Three of these hold the fixed end plate of a wheelchair's magnetic brake at its distance from the magnet, and so set the air gap, which must be 0.2 mm with the brake on. From the magnet's face outward lie the gap, a moving plate of 3.8 mm and a friction disc of 4.2 mm, then the end plate; each spacer stands in a seat 5.1 mm across and 1.5 mm deep in the magnet, an M3 screw passes through it and clamps it with about 2 kN, and the moving plate slides past it in a slot 5.5 mm wide. At three to a brake, the need is 30,000 a year.

The length follows from the stack: 1.5 mm of seat, 0.2 of gap, 3.8 of plate and 4.2 of disc make 9.7 mm. Any error here goes straight into a gap of 0.2 mm, so both ends are ground.

The outside is 5 mm, which drops into the seat and leaves the moving plate 0.25 mm each side. The bore is 3.2 mm, just clear of the M3 screw, to keep as much wall as possible. The ring that is left has 11.6 mm² and carries the 2 kN at about 170 MPa, well within bright free-cutting steel.

That steel comes as 5 mm bright bar, so the outside needs no turning. Each piece is drilled and parted off, ground, and zinc plated against damp.

The part in build123d (millimetres):

```python
"""Spacer."""

from build123d import *

TUBE_Z = 32
TUBE_L = 100
SHIELD_T = 9
TUBE_END = TUBE_Z + TUBE_L
MOTOR_END = TUBE_END + SHIELD_T
BRAKE_FLANGE_T = 2.5
CUP_H = 18.5
AIR_GAP = 0.2
PRESSURE_PLATE_T = 3.8
DISC_T = 4.2
POST_D = 5
SPACER_BORE = 3.2
SPACER_SEAT = (5.1, 1.5)  # stands each spacer in the cup
CUP_Z = MOTOR_END + BRAKE_FLANGE_T
PRESSURE_PLATE_Z = CUP_Z + CUP_H + AIR_GAP
DISC_Z = PRESSURE_PLATE_Z + PRESSURE_PLATE_T
END_PLATE_Z = DISC_Z + DISC_T
AXIS = [(0, 0)]
UP = (Align.CENTER, Align.CENTER, Align.MIN)


def drill(places, d, z0, z1):
    with Locations(*[(x, y, min(z0, z1)) for x, y in places]):
        Cylinder(d / 2, abs(z1 - z0), align=UP, mode=Mode.SUBTRACT)


SPACER_L = END_PLATE_Z - CUP_Z - CUP_H + SPACER_SEAT[1]

with BuildPart() as spacer:
    Cylinder(POST_D / 2, SPACER_L, align=UP)
    drill(AXIS, SPACER_BORE, 0, SPACER_L)

result = spacer.part
```
